Purpose: in a small gripper, this piece rides on a nut up and down a screw, and pulls two links that close the fingers. Origin: the screw's axis.

- Nut: body 10.2 mm across and 8 long, under a 22 mm flange with M3 threads on a 16 mm circle. The nut must not turn.
- Guides: two fixed 4 mm pins, 16 mm to either side. At the lowest point they reach 9.5 mm below the nut's flange.
- Links: 4 mm thick with 8 mm wide eyes, on 3 mm pins 16 mm out, square to the line of the guides. They swing by about 15° as the piece rises 14 mm.
- At the top it runs against a flat plate with up to 220 N. A recess in the plate, 23 mm across and 4.5 mm deep, takes the nut's flange, which is 3.5 mm thick.
- At the lowest point the nut meets a 10 mm boss on the screw. The boss stands on a 20 mm collar, which turns with the screw 2 mm below the piece.
- One per gripper, 100 a year.

The guides and the links lie on two lines square to each other, so the piece is a cross, 42 mm each way with arms 16 mm wide. It is milled from 6061 plate. A cutter can't leave sharp inner corners, so the cross's four have a radius of 3 mm, which touches nothing.

It is 8 mm thick, the length of the nut's body. The guide pins then still pass right through it at the lowest point. The guide holes are 4.06 mm and slide; they also keep the nut from turning.

The nut's body drops into a 10.4 mm hole, and two M3 screws from below draw the piece against the flange. Both lie toward the guides, clear of the links. They must have button heads: these are 1.65 mm high and pass the turning collar by 0.35 mm, where a 3 mm cap head would hit it.

Slots of 4.4 mm in the other two arms take the links and run in to 9 mm from the axis, so the eyes swing clear of the slots' ends. The eyes have a radius of 4 mm: on pins at half height, 4 mm below the top face, they would have no gap to the plate at the upper stop. So the pin holes lie 0.3 mm lower, 4.3 mm below the top face, and the gap is 0.3 mm. With the same links, the fingers stand about 0.8° further open, and still meet before the upper stop. The 3 mm pins are held in 2.98 mm holes on both sides of each slot. At 110 N a side, the two cheeks see about 6 MPa of bending.

The model, in FreeCAD:

```python
"""Yoke, at its lowest point. z = 0 is the gripper's mounting face, 97 above the yoke's top; the links lie along x, the guides along y."""

import FreeCAD as App
import Part
from FreeCAD import Vector
from math import cos, radians, sin

CLEARANCE = {3: 3.4, 4: 4.5, 5: 5.5, 6: 6.6, 8: 9.0, 10: 11.0, 16: 17.0}
LEAD_IN = 0.5
PIN_FIT = 0.02  # the holes for the links' pins are so much under size, to hold them
YOKE_PIN = (16, -101)  # the links' pins' distance from the axis, and the yoke's half height
PIN_DROP = 0.3  # the pins lie so far below half height, so that the links' eyes clear the plate at the upper stop
CORNER_R = 3  # of the cross's inner corners, for the cutter
YOKE = (42, 32, 8)
GUIDE_Y = 16
LINK_T = 4
NUT_D = 10.2
NUT_PCD = 16
NUT_PLAY = 0.2


def polar(r, angle, z=0):
    return Vector(r * cos(radians(angle)), r * sin(radians(angle)), z)


def circle_of(pcd, count, z=0, start=None):
    """A bolt circle; it straddles the x axis unless a start is given."""
    return [polar(pcd / 2, (180 / count if start is None else start) + k * 360 / count, z) for k in range(count)]


def from_above(points):
    return [App.Placement(point, App.Rotation()) for point in points]


def from_below(points):
    return [App.Placement(point, App.Rotation(Vector(1, 0, 0), 180)) for point in points]


def drilled(shape, places, d, depth):
    drill = Part.makeCylinder(d / 2, depth + LEAD_IN, Vector(0, 0, LEAD_IN), Vector(0, 0, -1))
    return shape.cut([drill.transformed(place.toMatrix()) for place in places])


def slot(overall, width, height):
    """A round-ended bar along x, centred on the origin, with its bottom at z = 0."""
    r = width / 2
    c = overall / 2 - r
    wire = Part.Wire([
        Part.LineSegment(Vector(-c, -r, 0), Vector(c, -r, 0)).toShape(),
        Part.Arc(Vector(c, -r, 0), Vector(c + r, 0, 0), Vector(c, r, 0)).toShape(),
        Part.LineSegment(Vector(c, r, 0), Vector(-c, r, 0)).toShape(),
        Part.Arc(Vector(-c, r, 0), Vector(-c - r, 0, 0), Vector(-c, -r, 0)).toShape(),
    ])
    return Part.Face(wire).extrude(Vector(0, 0, height))


PIN_3 = 3
YOKE_TOP, YOKE_BOTTOM = YOKE_PIN[1] + YOKE[2] / 2, YOKE_PIN[1] - YOKE[2] / 2
NUT_SCREWS = from_below(circle_of(NUT_PCD, 2, YOKE_BOTTOM, 90))

x, z = YOKE_PIN
length, width, height = YOKE

link_arms = Part.makeBox(length, 16, height, Vector(-length / 2, -8, YOKE_BOTTOM))
link_arms = link_arms.makeFillet(2, [e for e in link_arms.Edges if abs(e.CenterOfMass.z - z) < 1e-4])
guide_arms = slot(width + 10, 16, height)
guide_arms.Placement = App.Placement(Vector(0, 0, YOKE_BOTTOM), App.Rotation(Vector(0, 0, 1), 90))
part = link_arms.fuse(guide_arms).removeSplitter()

corners = [
    e for e in part.Edges
    if abs(e.CenterOfMass.z - z) < 1e-4 and abs(e.CenterOfMass.x) < 9 and abs(e.CenterOfMass.y) < 9
]
part = part.makeFillet(CORNER_R, corners)

link_slot = slot(length - 2 * x + 14, LINK_T + 0.4, height)
part = part.cut([link_slot.translated(Vector(side * length / 2, 0, YOKE_BOTTOM)) for side in (-1, 1)])

part = drilled(part, from_above([Vector(0, 0, YOKE_TOP)]), NUT_D + NUT_PLAY, height)
part = drilled(part, NUT_SCREWS, CLEARANCE[3], height)
part = drilled(part, from_above([Vector(0, side * GUIDE_Y, YOKE_TOP) for side in (-1, 1)]), 4.06, height)
pins = [
    App.Placement(Vector(side * x, -8, z - PIN_DROP), App.Rotation(Vector(1, 0, 0), 90))
    for side in (-1, 1)
]
part = drilled(part, pins, PIN_3 - PIN_FIT, 16)

result = part
Part.show(result)
```
